- Stands along the rear of a bookcase's top, stops ornaments from falling behind, and ties the case to the wall.
- The sides are 864 mm apart and rise 72 mm above the top. Each has two 8 mm holes, 12 mm deep, at 14 and 40 mm above the top and 9 mm in front of the sides' rear edge. Stock dowels are 8 × 30 mm.
- The top board ends 4 mm short of the sides' rear edge.
- Two steel angle brackets hold it, 300 mm either side of the middle. Each is 20 mm wide and 2 mm thick, with its upper face 69 mm above the top. A 3.5 × 25 mm screw goes down through it, 9 mm in front of the sides' rear edge, and the bracket reaches 5 mm further forward.
- The brackets must not show from the front.
- One bracket may pull with up to 175 N towards the wall.
- 500 a year.

Screws must hold in this part's upper edge, so it is solid teak with the grain along its length, 864 × 69 × 18 mm. Its upper edge comes level with the brackets, and its rear is flush with the sides.

Each bracket lies in a recess 2 mm deep that is open to the rear. The recess runs 14.5 mm forward and leaves 3.5 mm of teak in front, which hides the steel when seen level. Its floor is 21 mm wide, for 0.5 mm of play on each side of the bracket, and its ends keep the cutter's radius.

A 2.5 mm pilot hole guides the screw, which sits 23 mm deep in the wood. Under 175 N the mean pressure is 175/(3.5 × 23) = 2.2 MPa.

Two 8 mm holes in each end, 20 mm deep, take the dowels with 1 mm to spare at each tip. The rail also glues down onto 14 mm of the top board. Its upper edges are broken by 1 mm.

The model, in CadQuery:

```python
"""Gallery rail."""

import cadquery as cq

WIDTH, HEIGHT = 900, 1440
LEG_H = 150
BOARD = 18  # thickness of the case's sides, and of this solid teak rail
BAY, SHELVES = 240, 4
EASE = 1  # chamfer on lippings, rail and aprons; the other edges are broken in sanding
INNER = WIDTH - 2 * BOARD
CASE_H = HEIGHT - LEG_H
TOP_Z = BOARD + (SHELVES + 1) * BAY
BEAD_H = 3
SHOULDER_Z = CASE_H - BEAD_H
RAIL_H = SHOULDER_Z - TOP_Z
CUTTER_R = 6  # left where a rebate, tongue or recess stops
DOWEL_D, DOWEL_L = 8, 30  # stock fluted dowels, in holes of their size
GLUE_ROOM, FACE_BORE = 1, 12  # under each end of a dowel; hole in a side
END_BORE = DOWEL_L + 2 * GLUE_ROOM - FACE_BORE
RAIL_DOWEL_ZS = [14, 40]  # above the top
PILOT_D = 2.5
PILOT_ROOM = 1
BRACKET_W = 20
BRACKET_T = 2
BRACKET_XS = [-300, 300]  # for wall studs at 600 centres
BRACKET_TIP = 5
RECESS_PLAY = 0.5  # round the bracket
RAIL_SCREW_L = 25
RECESS_W, RECESS_DEPTH = BRACKET_W + 2 * RECESS_PLAY, BOARD / 2 + BRACKET_TIP + RECESS_PLAY
RAIL_PILOT = RAIL_SCREW_L + PILOT_ROOM


def eased_section(w, h):
    """A strip's section, centred across, with the two corners at h = 0 broken."""
    return [(-w / 2 + EASE, 0), (w / 2 - EASE, 0), (w / 2, -EASE), (w / 2, -h), (-w / 2, -h), (-w / 2, -EASE)]


RAIL_SECTION = [(y, RAIL_H + z) for y, z in eased_section(BOARD, RAIL_H)]

rail = cq.Workplane("YZ").polyline(RAIL_SECTION).close().extrude(INNER / 2, both=True)

for end in ("<X", ">X"):
    rail = (
        rail.faces(end)
        .workplane(origin=(0, 0, 0))
        .pushPoints([(0, z) for z in RAIL_DOWEL_ZS])
        .hole(DOWEL_D, END_BORE)
    )

# recesses for the wall brackets, open to the rear
recesses = (
    cq.Workplane("XZ", origin=(0, BOARD / 2, 0))
    .pushPoints([(x, RAIL_H - BRACKET_T + CUTTER_R) for x in BRACKET_XS])
    .slot2D(RECESS_W + 2 * CUTTER_R, 2 * CUTTER_R)
    .extrude(RECESS_DEPTH)
)
rail = rail.cut(recesses)

rail = (
    rail.copyWorkplane(cq.Workplane("XY", origin=(0, 0, RAIL_H)))
    .pushPoints([(x, 0) for x in BRACKET_XS])
    .hole(PILOT_D, RAIL_PILOT)
)

result = rail
```
